Until a fibre plug is used, its polished face needs cover from dust and fingers. Sizes are in mm; x is 0 at the plug's latch datum and negative towards the front.
- The plug's nose is Ø9.54 with flats 4.94 apart. Its tip is at x −8, with an opening 6.8 x 2.8.
- On one flat a key 3.0 wide rises to 3.17 from the axis, starting at x −7.6.
- The fibre block, 6.4 x 2.45, stands out to x −9.2 at most and floats about 0.1 sideways. Nothing may touch it.
- A spring-loaded sleeve, 12.4 x 7.6 outside, starts at x −0.3 and must not be pushed back.
- The cover goes on and comes off by hand, straight, many times, and must not fall off in a bag.
- One for each plug: 100,000 a year.

Repeated fitting by hand calls for a slippery, tough and cheap plastic, so the cap is PP, moulded in two halves round one long core with 0.5° draft. The grip ribs and the seats inside are drawn straight, without draft, so the core must be polished lengthwise there for the cap to slide off. The outer sides are straight too, 3 mm deep in each half, so the halves must be polished there in the direction in which they open.

It grips by four low ribs on the nose's flats. They stand 4.74 mm apart against 4.94, so they spring 0.2 mm. Small ribs give way more easily than a close fit all round.

Two seats inside meet the nose's tip at x −8. They begin 3.5 mm from the axis, which leaves 0.3 mm beside the centred fibre block. The closed end is 4.2 mm ahead of a face at x −9. The seats also stop the mouth at x −0.6, which is 0.3 mm short of the sleeve. A mouth at x −0.3 would just touch the sleeve at nominal size and leave nothing for tolerance: a cap moulded 0.1 mm too long there would drive the sleeve back by 0.1 mm. With the gap, such a cap still stands 0.2 mm clear.

A keyway 3.2 mm wide on one side takes the key, so the cap fits one way up. The front tapers to 3.2 mm in plan, and two cross ribs, 0.25 mm high on each broad side, give fingers a hold.

The part in OpenSCAD (millimetres):

```openscad
// Dust cap.

$fn = 96;

DRAFT = 0.5;
NOSE_X = -8;
NOSE_T = 4.94;
SLEEVE_X = -0.3;
KEYWAY_Z = 3.25;
CAP_X = -14.1;
CAP_SHOULDER_X = -10.2;
CAP_TIP_W = 3.2;
CAP_SHOULDER_W = 11.5;
CAP_W = 11.8;
CAP_T = 7.8;
CAP_R = 0.9;
CAP_WALL = 0.9;
CAP_ROOM_T = 5.5;
CAP_KEYWAY_X = -10.4;
CAP_KEYWAY_W = 3.2;
CAP_RIB_XS = [-8, -5];
CAP_RIB_L = 1.5;
CAP_RIB_W = 7;
CAP_RIB_H = 0.25;
FRICTION_Y = 3.1;
FRICTION_D = 0.6;
FRICTION_GRIP = 0.2;  // interference across the nose
CAP_SEAT_Y = 3.5;
CAP_SEAT_T = 2;
CAP_GAP = 0.3;  // from the mouth to the sleeve, so that a cap moulded long doesn't push it back

eps = 0.01;
mouth_x = SLEEVE_X - CAP_GAP;
length = SLEEVE_X - CAP_X;
keyway_l = SLEEVE_X - CAP_KEYWAY_X;
flare = 2 * keyway_l * tan(DRAFT);  // the keyway widens towards the mouth

// The cap seen from above, less a wall; its sides can run on past the mouth.
module cap_plan(wall, past = 0) {
    slant = wall * tan(22.5);
    tip = [CAP_X + wall, CAP_TIP_W / 2 - slant];
    shoulder = [CAP_SHOULDER_X + slant, CAP_SHOULDER_W / 2 - wall];
    mouth = [mouth_x, CAP_W / 2 - wall];
    end = mouth + (mouth - shoulder) * past / (mouth[0] - shoulder[0]);
    half = [tip, shoulder, end];
    polygon(concat(
        [for (p = half) [p[0], -p[1]]],
        [for (i = [2:-1:0]) half[i]]
    ));
}

// The cap's outline moved in by d, all round but for the mouth.
module cap_inset(d) {
    intersection() {
        offset(delta = -d) cap_plan(0, 2 * CAP_R);
        translate([CAP_X - 1, -CAP_W])
            square([mouth_x - CAP_X + 1, 2 * CAP_W]);
    }
}

// A block w wide and t thick at the sleeve, narrowing towards the tip.
module drafted_block(w, t, l) {
    loss = 2 * l * tan(DRAFT);
    translate([SLEEVE_X, 0, 0])
        rotate([0, -90, 0])
            linear_extrude(height = l, scale = [1 - loss / t, 1 - loss / w])
                square([t, w], center = true);
}

module keyway() {
    translate([0, 0, KEYWAY_Z / 2])
        drafted_block(CAP_KEYWAY_W + flare, KEYWAY_Z + flare, keyway_l);
}

// friction ribs that grip the nose's flats
module friction_ribs() {
    z = (NOSE_T - FRICTION_GRIP + FRICTION_D) / 2;
    for (y = [-FRICTION_Y, FRICTION_Y], side = [-1, 1])
        translate([CAP_X, y, side * z])
            rotate([0, 90, 0])
                cylinder(d = FRICTION_D, h = length + eps);
}

// seats for the nose's tip keep the cap off the ferrule
module seats() {
    seat_y = (CAP_W / 2 + CAP_SEAT_Y) / 2;
    for (y = [-seat_y, seat_y])
        translate([(CAP_X + NOSE_X) / 2, y, 0])
            cube([NOSE_X - CAP_X, CAP_W / 2 - CAP_SEAT_Y, CAP_SEAT_T], center = true);
}

module room() {
    difference() {
        union() {
            intersection() {
                drafted_block(CAP_W, CAP_ROOM_T, length);
                linear_extrude(height = 2 * CAP_T, center = true)
                    cap_plan(CAP_WALL, 2 * CAP_GAP);
            }
            keyway();
        }
        friction_ribs();
        seats();
    }
}

module ribs() {
    for (x = CAP_RIB_XS)
        translate([x, 0, 0])
            cube([CAP_RIB_L, CAP_RIB_W, CAP_T + 2 * CAP_RIB_H], center = true);
}

module shell() {
    steps = $fn / 4;
    // all round but for the mouth
    hull()
        for (i = [0:steps]) {
            a = 90 * i / steps;
            linear_extrude(height = CAP_T - 2 * CAP_R * (1 - sin(a)), center = true)
                cap_inset(CAP_R * (1 - cos(a)));
        }
}

module cap() {
    difference() {
        union() {
            shell();
            ribs();
        }
        room();
    }
}

cap();
```
